- Front part of a robot's forearm; holds the wrist in a fork and the wrist's bending drive. Datum: roll axis y = z = 0, x from the elbow joint, left +y.
- Rear: spacer face x = 271, bore Ø96, M6 at (±52, ±48), Ø6 dowel at z = 56.
- Wrist axis x = 592. Right: reducer ring Ø70, face y = −58, eight M3 on Ø62. Left: bearing stub Ø50, flange seat y = 62, four M3 on Ø62; a loose ring runs on a face at y = 53.5.
- Wrist: 84 wide at the joint; carries a Ø122 collar, 68 to 88 from the axis, swinging ±120°.
- Motor plate: face y = −53, M4 at x 425.8 and 449.8, z ±31.
- Covers: rims y = ±65, nine M4 each.
- Cables pass inside. Their clamp: face y = −34, M3 at x 330, z 5 and 35. Their guide: left face y = 65, M3 at x 482 and 512, z 0.
- Gauge pin Ø6, which zeroes the wrist: through a lug on the left prong at x 639.9, z −36.1.
- 120 N at the tool, 120 beyond the wrist axis.
- 150 a year.

The collar is wider than the space between the fork's prongs, and that shapes the front end. The prongs stand 110 apart and are 10 thick, while the collar is 122 across. Round scallops cut into the prongs' inner sides let it swing to 120° each way. Where they are deepest, only 2.5 mm of the prong is left once its outside is machined; as cast it is 5 mm.

The part is a hollow A356 sand casting with two cores, one for the room and one for the fork. The wall is 5 mm. Windows on both sides, 177 long and 92 high, let hands reach the motor and cables, and the covers close them. The height falls from 131 mm at the root to a tip of R55; on the underside a pad, its heel and a rib stand out from that, down to z = −75.

At the rear a spigot 4 mm long centres the part in the spacer, the dowel sets its angle and four M6 threads hold it. The load at the tool bends that joint with 120 × 0.441 = 53 N·m. From this load alone, over a corner, one screw sees 53 / 0.1415 = 375 N.

CAD program (CadQuery, mm):

```python
"""Forearm."""

import math
import cadquery as cq

FOREARM = 592  # elbow joint (J3) to the wrist axis (J5), along the roll axis (J4)
WALL = 5
DRAFT = math.tan(math.radians(1.1))
STOCK = 2.5
LEAD_IN = 0.5  # chamfer of bores and spigots
PILOT = 3  # depth of the recess that centres a reducer
SLIP = 0.03  # play of a spigot or a bearing ring
STUB_PLAY = 0.8  # round a stub's pilot and screws: its bearing centres it on the reducer's axis, and then its screws are tightened
CLEARANCE = {3: 3.4, 4: 4.5, 5: 5.5, 6: 6.6}
GAUGE = 6
SPLICE = 271  # spacer to forearm
FORE_H = 65.5
FORE_Y = 65
TIP_R = 55
PRONG_IN = 55
FORK_DEPTH = 104
FORE_PAD_W, FORE_HEEL_X, FORE_HEEL_Z, FORE_RIB_W = 72, (285, 322), -74, 14  # the pad on the underside, its higher heel, and the rib from there to the splice
SPLICE_D, SPLICE_BOLTS = 96, [(y, z) for y in (-52, 52) for z in (-48, 48)]
SPLICE_DOWEL = (0, 56)
PRONG_PAD_D = 72
PRONG_PAD_Y = 53.5
FORE_SCREWS = [(x, side * z) for x, z in ((284, 58), (392, 58.5), (488, 55.5), (FOREARM, 48.5)) for side in (1, -1)] + [(FOREARM + 48.5, 0)]
J5_ZERO_R = 60
J5_ZERO_ANGLE = -37
RING_D = 122

# The wrist's sealed strain-wave unit
REDUCER_RING_D, REDUCER_RING_PCD, REDUCER_RING_N = 70, 62, 8
REDUCER_FRONT = 7  # the hollow shaft stands out of the ring
MOTOR_SHAFT = 25

# The wrist's HTD belt stage
BELT_PITCH, BELT_LENGTH, BELT_WIDTH = 3, 399, 9
MOTOR_TEETH, GEAR_TEETH = 20, 40
BELT_FACE = BELT_WIDTH + 1
BELT_FREE = BELT_LENGTH - BELT_PITCH * (MOTOR_TEETH + GEAR_TEETH) / 2
BELT_STEP = BELT_PITCH * (GEAR_TEETH - MOTOR_TEETH) / math.pi
BELT_CENTRES = round((BELT_FREE + math.sqrt(BELT_FREE**2 - 2 * BELT_STEP**2)) / 4, 2)

J5_REACH = 3
WRIST_SLOTS = [(x, y) for x in (-12, 12) for y in (-31, 31)]
J5_STUB_PCD = 62
J5_STUB_Y = 62
J5_CLAMP_X, J5_CLAMP_Y, J5_CLAMP_Z, J5_CLAMP_PITCH = 330, -34, 20, 30  # on a lug in the forearm; it parts the cables' twist about the roll axis from that about the wrist axis
GUIDE_X = FOREARM - 95
GUIDE_PITCH = 30
J5_Y = -PRONG_IN - PILOT
J5_MOTOR_X = FOREARM - BELT_CENTRES
J5_MOTOR_Y = J5_Y - REDUCER_FRONT - J5_REACH - BELT_FACE + MOTOR_SHAFT


def flank(y):
    """The plane of a side view at y: its x is forward, its y up."""
    return cq.Workplane("XZ", origin=(0, y, 0))


def across(x):
    """The plane of a cross-section at x: its x is to the left, its y up."""
    return cq.Workplane("YZ", origin=(x, 0, 0))


def polar(r, degrees, centre=(0, 0)):
    return centre[0] + r * math.cos(math.radians(degrees)), centre[1] + r * math.sin(math.radians(degrees))


def circle_of(pcd, n, centre=(0, 0)):
    """A bolt circle that straddles the axes."""
    return [polar(pcd / 2, 180 / n + 360 * k / n, centre) for k in range(n)]


def rounded(x0, x1, y0, y1, r):
    """The corner circles of a rectangle."""
    return [(x0 + r, y0 + r, r), (x1 - r, y0 + r, r), (x1 - r, y1 - r, r), (x0 + r, y1 - r, r)]


def outline(plane, circles, grow=0):
    """Arcs and tangents that run anticlockwise round circles (x, y, r)."""
    pairs = list(zip(circles, [*circles[1:], circles[0]]))
    normals = [math.degrees(math.atan2(b[1] - a[1], b[0] - a[0]) - math.acos((a[2] - b[2]) / math.dist(a[:2], b[:2]))) for a, b in pairs]
    wire = plane.moveTo(*polar(circles[0][2] + grow, normals[-1], circles[0]))
    for (a, b), before, after in zip(pairs, [normals[-1], *normals], normals):
        turn = (after - before) % 360
        wire = wire.threePointArc(polar(a[2] + grow, before + turn / 2, a), polar(a[2] + grow, after, a))
        wire = wire.lineTo(*polar(b[2] + grow, after, b))
    return wire.close()


def parted(circles, half, grow=0, rim=None):
    """A body that reaches half to each side of its parting, with draft; the outline is true at rim."""
    rim = rim or half
    wires = [outline(flank(s * half), circles, grow + (rim - abs(s) * half) * DRAFT).val() for s in (-1, 0, 1)]
    return cq.Workplane(obj=cq.Solid.makeLoft(wires, True))


def prism(circles, a, b):
    """A straight body through a side view's outline, from y = a to b."""
    return outline(flank(a), circles).extrude(a - b)


def pegs(points, d, a, b):
    """Round bosses or holes at points of a side view, from y = a to b."""
    return flank(a).pushPoints(points).circle(d / 2).extrude(a - b)


def bore(d, a, b):
    """A bore on the wrist axis from its mouth at y = a to b, with its lead-in."""
    r = d / 2
    lead = LEAD_IN if b > a else -LEAD_IN
    return (
        cq.Workplane("XY", origin=(FOREARM, 0, 0))
        .polyline([(0, a), (r + LEAD_IN, a), (r, a + lead), (r, b), (0, b)])
        .close()
        .revolve(360, (0, 0), (0, 1))
    )


def block(x=(-900, 900), y=(-900, 900), z=(-900, 900)):
    return cq.Workplane().box(x[1] - x[0], y[1] - y[0], z[1] - z[0], centered=False).translate((x[0], y[0], z[0]))


J5 = (FOREARM, 0)
FORE_SIDE = [(*J5, TIP_R), (357, FORE_H - 2500, 2500), (SPLICE - 30, FORE_H - 12, 12), (SPLICE - 30, 12 - FORE_H, 12), (357, 2500 - FORE_H, 2500)]
FORE_PAD = [(305, -62, 3), (310, -FORE_H, 3.5), (472, 2.8 - FORE_H, 3.5), (476, -59.5, 3)]
FORE_SPIGOT = 4
FORE_WINDOW = rounded(SPLICE + 28, FOREARM - FORK_DEPTH - 12, -46, 46, 12)
J5_BOSSES = [(J5_MOTOR_X - x, y) for x, y in WRIST_SLOTS]
J5_STUB_D = 50
J5_CLAMP_SCREWS, J5_CLAMP_BACK = [(J5_CLAMP_X, J5_CLAMP_Z + s * J5_CLAMP_PITCH / 2) for s in (1, -1)], J5_CLAMP_Y + 11
J5_LUG = polar(J5_ZERO_R, J5_ZERO_ANGLE, J5)
J5_RING = circle_of(REDUCER_RING_PCD, REDUCER_RING_N, J5)


def forearm_outer():
    """The forearm before its fork is taken out."""
    face = FORE_Y + STOCK
    lug = [(J5_LUG[0] + 2, J5_LUG[1] - 2, 4), (J5_LUG[0] + 1, -6, 4), (FOREARM + 20, J5_LUG[1] - 4, 4)]
    rib = parted(rounded(SPLICE - 10, FORE_HEEL_X[0] + 8, FORE_HEEL_Z + 1, 3 - FORE_H, 3), FORE_RIB_W / 2)
    return (
        parted(FORE_SIDE, face, rim=FORE_Y)
        .intersect(block(x=(SPLICE - STOCK, 900)))
        .union(across(SPLICE - FORE_SPIGOT - STOCK).circle(SPLICE_D / 2 + STOCK).extrude(FORE_SPIGOT + STOCK))
        .union(parted(FORE_PAD, FORE_PAD_W / 2))
        .union(parted(rounded(*FORE_HEEL_X, FORE_HEEL_Z, 3 - FORE_H, 3), FORE_PAD_W / 2 + 0.5))
        .union(rib.intersect(block(x=(SPLICE - STOCK, 900))))
        .union(prism(lug, FORE_Y - 3, face))
    )


def forearm_fork():
    """The slot for the wrist, with the scallops that let its ring swing to 120 degrees."""
    slot = rounded(FOREARM - FORK_DEPTH, FOREARM + 90, -PRONG_IN, PRONG_IN, 24)
    fork = (
        outline(cq.Workplane("XY", origin=(0, 0, -90)), slot)
        .extrude(180)
        .cut(pegs([J5], PRONG_PAD_D, PRONG_PAD_Y - STOCK, PRONG_IN + 1))
        .union(pegs([J5], J5_STUB_D - 5, -FORE_Y - 10, FORE_Y + 10))
    )
    for degrees in (107, 120, -107, -120):
        x, z = polar(50, degrees, J5)
        way = (math.cos(math.radians(degrees)), 0, math.sin(math.radians(degrees)))
        fork = fork.union(cq.Workplane(cq.Plane((x, 0, z), (0, 1, 0), way)).circle(RING_D / 2 + 1.5).extrude(45))
    return fork


def forearm_room():
    face = FORE_Y + STOCK
    end = FOREARM - FORK_DEPTH - WALL
    room = (
        parted(FORE_SIDE, FORE_Y - WALL, -WALL, rim=FORE_Y)
        .intersect(block(x=(SPLICE + 6, end)))
        .union(parted([(min(x, FORE_PAD[2][0] - WALL), z + WALL, r) for x, z, r in FORE_PAD], FORE_PAD_W / 2 - WALL))
        .union(parted(rounded(FORE_HEEL_X[0] + WALL, FORE_HEEL_X[1] - WALL, FORE_HEEL_Z + WALL, 10 - FORE_H, 3), FORE_PAD_W / 2 + 0.5 - WALL))
        .union(prism(FORE_WINDOW, -face - 1, face + 1))
        .union(across(SPLICE - 12).circle((SPLICE_D - 14) / 2).extrude(20))
        .cut(across(SPLICE).pushPoints(SPLICE_BOLTS).circle(8).extrude(19))
        .cut(across(SPLICE).pushPoints([SPLICE_DOWEL]).circle(7).extrude(14))
    )
    for side in (-1, 1):
        room = room.cut(pegs(FORE_SCREWS[:6], 12, side * (PRONG_IN - 4), side * FORE_Y))
        room = room.cut(block((J5_MOTOR_X - 18, J5_MOTOR_X + 18), (J5_MOTOR_Y - 2, J5_MOTOR_Y + 13), sorted((side * 24, side * 70))))  # motor lugs
    clamp_lug = rounded(J5_CLAMP_X - 7, J5_CLAMP_X + 7, J5_CLAMP_SCREWS[1][1] - 7, FORE_H + 10, 4)
    return room.cut(prism(clamp_lug, J5_CLAMP_Y - 2, J5_CLAMP_BACK))


forearm = (
    forearm_outer()
    .cut(forearm_fork())
    .cut(forearm_room())
    .intersect(block(x=(SPLICE - FORE_SPIGOT, 900), y=(-FORE_Y, FORE_Y)))
)

# spigot
r = (SPLICE_D - SLIP) / 2
end = SPLICE - FORE_SPIGOT
forearm = forearm.cut(
    cq.Workplane("XY")
    .polyline([(SPLICE, r), (SPLICE, 120), (end, 120), (end, r - LEAD_IN), (end + LEAD_IN, r)])
    .close()
    .revolve(360, (0, 0), (1, 0))
)
forearm = forearm.cut(block((J5_MOTOR_X - 19, J5_MOTOR_X + 19), (J5_MOTOR_Y - 3, J5_MOTOR_Y), (-40, 40)))

# splice and dowel
forearm = forearm.cut(across(SPLICE).pushPoints(SPLICE_BOLTS).circle(3).extrude(14))
forearm = forearm.cut(across(SPLICE).pushPoints([SPLICE_DOWEL]).circle(3).extrude(9))

# right prong: J5 passage, pilot, ring seats and ring, motor plate, cover
forearm = (
    forearm.cut(bore(52, -FORE_Y, -PRONG_IN))
    .cut(pegs([J5], REDUCER_RING_D, -PRONG_IN, -PRONG_IN - PILOT))
    .cut(pegs(J5_RING, 6.5, 3 - FORE_Y, -1 - FORE_Y))
    .cut(pegs(J5_RING, CLEARANCE[3], 3 - FORE_Y, -PRONG_IN))
    .cut(pegs(J5_BOSSES, 4, J5_MOTOR_Y, J5_MOTOR_Y + 9))
    .cut(pegs(FORE_SCREWS[:6], 4, -FORE_Y, 9.5 - FORE_Y))
    .cut(pegs(FORE_SCREWS[6:], 4, -FORE_Y, -PRONG_IN))
)

# left prong: stub seat, bore, pad and screws, cover, cable guide
forearm = (
    forearm.cut(pegs([J5], J5_STUB_PCD + 10, J5_STUB_Y, FORE_Y))
    .cut(bore(J5_STUB_D + STUB_PLAY, J5_STUB_Y, PRONG_PAD_Y))
    .cut(pegs([J5], PRONG_PAD_D + 3, PRONG_PAD_Y, PRONG_PAD_Y - STOCK - 0.5))
    .cut(pegs(circle_of(J5_STUB_PCD, 4, J5), 3, J5_STUB_Y, PRONG_PAD_Y))
    .cut(pegs(FORE_SCREWS[:6], 4, FORE_Y, FORE_Y - 9.5))
    .cut(pegs(FORE_SCREWS[6:], 4, FORE_Y, PRONG_IN))
    .cut(pegs([(GUIDE_X, s * GUIDE_PITCH / 2) for s in (-1, 1)], 3, FORE_Y, FORE_Y - 7.5))
)

# clamp: its seat runs out downwards
seat_z = J5_CLAMP_SCREWS[0][1]
forearm = (
    forearm.cut(pegs(J5_CLAMP_SCREWS[:1], 20, J5_CLAMP_Y, J5_CLAMP_Y - 4))
    .cut(block((J5_CLAMP_X - 10, J5_CLAMP_X + 10), (J5_CLAMP_Y - 4, J5_CLAMP_Y), (seat_z - J5_CLAMP_PITCH - 20, seat_z)))
    .cut(pegs(J5_CLAMP_SCREWS, 3, J5_CLAMP_Y, J5_CLAMP_Y + 7.5))
)

# zero
forearm = forearm.cut(pegs([J5_LUG], GAUGE, FORE_Y, FORE_Y - 3))

result = forearm
```
